On a vacuum lifter, a crossbar with two suction pads must slide along the main beam and hang from it. This part is the runner. Datum: its own centre.

1. Beam: 70 mm square, galvanised, sides up to 0.5 mm over size.
2. The crossbar's plate, 104 mm across the beam and 64 mm along it, is welded to the runner's underside.
3. Both pads hang 41.5 mm to the same side of centre, measured along the beam, and pull down with up to 1,120 N each. With one of them shut off, the other pulls alone with 981 N, up to 419 mm to the front or back of the beam's middle. The runner must not tip.
4. It is moved by hand and held by an M8 wing screw from the front. The screw's weld nut has a 10.3 mm pilot.
5. A valve block's bracket, 44 mm wide, is welded on top.
6. Workshop air, some grit. 120 a year.

A closed tube round the beam carries the load by its shape, so the wing screw only has to hold the place. I saw it from 80 x 80 x 4 mm precision tube of high-strength steel that yields at 700 MPa, with its inner seam scarfed. Its 72 mm bore leaves 2 mm of play, which covers the beam's tolerance, the runner's own and the zinc on both, with about 0.2 mm left at the worst.

The length follows from the pads. They pull 41.5 mm from the centre, so with 86 mm the half length is 43 mm and the load stays within the bearing length. Pulling with 2.24 kN, they put only 2,240 / (2 x 86 x 4) = 3.3 MPa of mean tension in the side walls.

One pad alone is far worse: it twists the runner about the beam with 981 x 0.419 = 411 N m. The beam's corners are rounded by 8 mm, so it bears 27 mm from its middle. If the side walls don't help, the top wall takes 411,000 / 54 + 981 / 2 = 8,100 N there, 11 mm from the middle of a side wall. Worked as a frame held by the plate below, that bends the top wall with about 48 N m, or 48,000 / (86 x 4 x 4 / 6) = 209 MPa. S235 yields at 235 MPa, so it would give a factor of only 1.1, where lifting gear needs 2. A longer runner would help little, since the plate holds only 64 mm of it. The high-strength steel gives a factor of 700 / 209 = 3.3 and costs no travel. The 11 mm at each end that stand past the plate bear less, but even if they bore nothing, the stress would be 209 x 86 / 64 = 281 MPa and the factor 2.5.

The only machining is a 10.5 mm hole in the middle of the front wall for the weld nut's pilot. The runner is zinc plated after welding.

CAD program (CadQuery, mm):

```python
"""Slider."""

import cadquery as cq

SLIDER, SLIDER_WALL, SLIDER_L = 80, 4, 86  # of steel that yields at 700 MPa, since one pad alone bends the top wall with 209
WELD_NUT_HOLE = 10.5


def square_tube(size, wall, length):
    """A square precision tube, EN 10305-5, with its inner seam scarfed: sides within 0.3 to 0.5, wall within 0.35."""
    bore = size - 2 * wall
    inside = cq.Workplane("XY").box(length, bore, bore).edges("|X").fillet(wall)
    return cq.Workplane("XY").box(length, size, size).edges("|X").fillet(2 * wall).cut(inside)


weld_nut_hole = (
    cq.Workplane("XZ", origin=(0, -SLIDER / 2, 0))
    .circle(WELD_NUT_HOLE / 2)
    .extrude(-(SLIDER_WALL + 1))
)

slider = square_tube(SLIDER, SLIDER_WALL, SLIDER_L).cut(weld_nut_hole)

result = slider
```
